The piston of an air cylinder is stopped at each end of its stroke by this ring, and 3,000 are needed a year. It is pushed by hand into a recess in the end cap, 32 mm wide and 3 mm deep, with an undercut 33.5 mm wide and 1.5 mm high at the floor, and must stay there without glue. Measured from that floor, the unloaded piston has to rest at 5.5 mm and may never touch the metal rim at 3 mm. It presses with up to 1,257 N and brings 0.7 J. Air arrives through a 24 mm pocket in the middle, which must stay open, and has to reach the whole piston face when the piston starts back. The temperature is 5 to 50 °C.

The ring has 2.5 mm in which to stop the piston, so it must be stiff and still spring back: polyurethane of 95 Shore A. With an assumed modulus of 30 MPa it gives about 1,800 N/mm, and the worst blow presses it in by 1.8 mm. That is still to be tested.

It is 31.9 mm across, 24 mm inside and 5.5 mm high. A bead of 33.4 mm at the foot snaps into the undercut; its 1 mm taper leads it through the 32 mm mouth. Four notches, 3 mm wide and 1 mm deep, carry air across the face. Without them the pressure would start on the middle 24 mm only.

The bead and notches call for moulding. The mould parts at the crest of the bead, the side tapers toward the top and the bore opens toward the foot, each by at least 1°, so two plates are enough and no slides are needed.

CAD program (CadQuery, mm):

```python
"""Bumper."""

import math
import cadquery as cq

POCKET_D = 24
RECESS_D, RECESS_L, UNDERCUT_D, UNDERCUT_W = 32, 3, 33.5, 1.5  # seat of the bumper
BUMPER_PROUD, BUMPER_PLAY = 2.5, 0.1
BUMPER_D, BUMPER_H = RECESS_D - BUMPER_PLAY, RECESS_L + BUMPER_PROUD
BUMPER_DRAFT = BUMPER_H * math.tan(math.radians(1))
BEAD_D, BEAD_H, BEAD_LEAD = UNDERCUT_D - BUMPER_PLAY, UNDERCUT_W - BUMPER_PLAY, 1  # snaps into the cap
NOTCHES, NOTCH_W, NOTCH_H = 4, 3, 1  # let air across the face

bore, side, bead = POCKET_D / 2, BUMPER_D / 2, BEAD_D / 2
bumper = (
    cq.Workplane("XZ")
    .polyline([(bore + BUMPER_DRAFT, 0), (side, 0), (bead, BEAD_LEAD), (bead, BEAD_H), (side, BEAD_H),
               (side - BUMPER_DRAFT, BUMPER_H), (bore, BUMPER_H)])
    .close()
    .revolve(360, (0, 0, 0), (0, 1, 0))
)
notches = (
    cq.Workplane("XY", origin=(0, 0, BUMPER_H))
    .polarArray((bore + side) / 2, 0, 360, NOTCHES)
    .rect(BUMPER_D - POCKET_D, NOTCH_W)
    .extrude(-NOTCH_H)
)

result = bumper.cut(notches)
```
